- The front end of a bed actuator's rod is an open tube, 25 mm outside and 20 mm inside. This part closes it against dirt and fingers.
- Datum: the tube's end face.
- A round steel sleeve, 16 mm across, is pushed through the tube's walls afterwards. It crosses the axis at right angles, 14 mm inside the end.
- Other parts come to within 25 mm of the end on the inside. Outside, the bed's bracket leaves 6 mm.
- No working load, but hands and bedding will pull at it, and it must not come off in use.
- Dry bedroom, visible; 30,000 a year.

A cap that only grips the bore could be pulled out. The sleeve has to pass through the rod anyway, so it can hold the cap too. The cap carries a tongue, 2.4 mm thick at its root, with a 16.2 mm eye 14 mm inside the rod. Once the sleeve is through, the cap can't leave, and it needs no glue or snap.

PA6 is tough enough for the thin ring of material round the eye, about 1.6 mm at its sides. The tongue ends 24 mm deep, inside the 25 mm allowed.

A short ring, 19.7 mm across, 3 mm deep and 1.6 mm thick, centres the cap in the bore. The head covers the tube's full 25 mm and is 2.5 mm thick, with a 1.5 mm round where hands touch it.

It is injection moulded along the rod's axis; one slide across it forms the eye.

CAD program (FreeCAD, mm):

```python
"""Rod cap."""

import math
import FreeCAD as App
import Part
from FreeCAD import Vector

REAR_PIN_X, PIN_CENTRES = -28, 405
FRONT_PIN_X = REAR_PIN_X + PIN_CENTRES
DRAFT = 0.6
ROD_D = 25
ROD_END = 391
SLEEVE_D = 16
CAP_T = 2.5
CAP_PLUG_D, CAP_PLUG_L, CAP_WALL, CAP_TONGUE = 19.7, 3, 1.6, 2.4


def tan(degrees):
    return math.tan(math.radians(degrees))


def post(at, way, d, length, draft=DRAFT):
    """A boss or a core pin: d at its root, narrowing along its way."""
    return Part.makeCone(d / 2, d / 2 - length * tan(draft), length, at, way)


Z = Vector(0, 0, 1)


def make_rod_cap():
    """z = 0 is the rod's end. A ring centres it, and the sleeve passes through the eye of its tongue and holds it."""
    r, eye, bore = ROD_D / 2, FRONT_PIN_X - ROD_END, SLEEVE_D + 0.2
    origin = Vector(0, 0, 0)

    x, w = -CAP_TONGUE, CAP_PLUG_D / 2 + 0.2
    a, b, c, d = Vector(x, -w, eye), Vector(x, -w, 0), Vector(x, w, 0), Vector(x, w, eye)
    outline = Part.Wire([
        Part.LineSegment(a, b).toShape(),
        Part.LineSegment(b, c).toShape(),
        Part.LineSegment(c, d).toShape(),
        Part.Arc(d, Vector(x, 0, eye - w), a).toShape(),
    ])
    tongue = Part.Face(outline).extrude(Vector(2 * CAP_TONGUE, 0, 0))
    tongue = tongue.cut(Part.makeCylinder(bore / 2, 2 * CAP_TONGUE, Vector(x, 0, eye), Vector(1, 0, 0)))

    points = [(-CAP_TONGUE / 2, 0), (CAP_TONGUE / 2, 0), (CAP_TONGUE / 2 - 0.3, 2 * eye), (0.3 - CAP_TONGUE / 2, 2 * eye)]
    wedge = Part.makePolygon([Vector(px, -r, pz) for px, pz in points + points[:1]])
    tongue = tongue.common(Part.Face(wedge).extrude(Vector(0, 2 * r, 0)))

    ring = Part.makeCylinder(r, CAP_PLUG_L, origin, -Z)
    ring = ring.cut(post(origin, -Z, CAP_PLUG_D - 2 * CAP_WALL, CAP_PLUG_L, -1))
    plug = tongue.fuse(ring).common(post(origin, -Z, CAP_PLUG_D, 2 * ROD_D))

    head = Part.makeCone(r, r - 0.1, CAP_T)
    head = head.makeFillet(1.5, [e for e in head.Edges if e.CenterOfMass.z > CAP_T - 0.01])
    return head.fuse(plug).removeSplitter()


result = make_rod_cap()
Part.show(result)
```
